The moving finger of an animatronic pincer turns on a pin. A push rod rocks it, and this part is the arm between them.

From the finger's pin:
- a steel block turns on the pin; its flat face, 25 mm high, is 12.5 mm from the pin's axis, and the part is permanently joined to that face at a right angle;
- the rod pulls at 90 mm, square to the part at mid stroke;
- the rod has an M8 rod end with an eye 24 mm across. Its screw is fitted from one side, through the ball, and a thin nut can be added behind;
- the part may take up to 10 mm along the pin's direction.

The drive pulls and pushes with 700 N when it starts, about seven cycles a minute for a whole season. It is sheltered by the skin but damp. 24 a year.

With 700 N at 90 mm, the root is what matters: 77.5 mm from the pull to the block's face makes 54 N m. An 8 mm plate set edge-on to the load, 20 mm deep there, sees 102 MPa. I choose S355 for its margin to yield at that pull. It doesn't help against the reversal at every stroke, since a weld tires alike in any structural steel. Once running, the motor's rated 6 N m on its 20 mm crank pulls with 300 N, and the stress at the weld swings by 87 MPa. Welded right through, the joint bears about a million such strokes, some 2,500 hours at seven a minute. The full 700 N swings it by 203 MPa, which it bears about 85,000 times: enough for starts, not for every stroke. On two fillets of 4 mm throat it would last only an eighth as long, some 330 hours of running, which is short of a season. A square root would allow only such fillets, so the root edge has a bevel of 3 mm at 45 degrees on both faces. That leaves a nose of 2 mm, which is melted through from both sides, so that the weld goes right through. The depth also leaves 2.5 mm of the block's face free on each side for the weld.

Toward the tip the plate widens slightly to 24 mm, the width of the rod end's eye, and ends 12 mm beyond the hole with 10 mm corner radii. The root corners stay sharp so that the edge meets the block along its whole depth.

The hole at 90 mm is tapped M8. Eight millimetres is one full diameter of thread, and the thin nut behind locks the screw. Cut by laser, tapped and bevelled at its root, the lever is ready for welding.

CAD program (FreeCAD, mm):

```python
"""Finger lever."""

import FreeCAD as App
import Part
from FreeCAD import Vector

LEVER_PLATE = 8
ROOT_BEVEL = 3  # on both faces, so that the weld goes right through
KNUCKLE = 25
LEVER = 90
EYE = 8
ROD_END_EYE = 24  # ISO 12240-4, series K
WIDTH = 20

# Along x from the pivot; its root is welded to a face of the hub that lies at that distance
face = KNUCKLE / 2
half = ROD_END_EYE / 2
end = LEVER + half
corners = [Vector(face, WIDTH / 2, 0), Vector(face, -WIDTH / 2, 0), Vector(end, -half, 0), Vector(end, half, 0)]
part = Part.Face(Part.makePolygon(corners + corners[:1])).extrude(Vector(0, 0, LEVER_PLATE))

end_corners = [e for e in part.Edges if e.BoundBox.ZLength > 1 and abs(e.CenterOfMass.x - end) < 0.01]
part = part.makeFillet(half - 2, end_corners)

# the root's two long edges
root = [e for e in part.Edges if e.BoundBox.YLength > 1 and abs(e.CenterOfMass.x - face) < 0.01]
part = part.makeChamfer(ROOT_BEVEL, root)

part = part.cut(Part.makeCylinder(EYE / 2, LEVER_PLATE + 2, Vector(LEVER, 0, -1)))

result = part
Part.show(result)
```
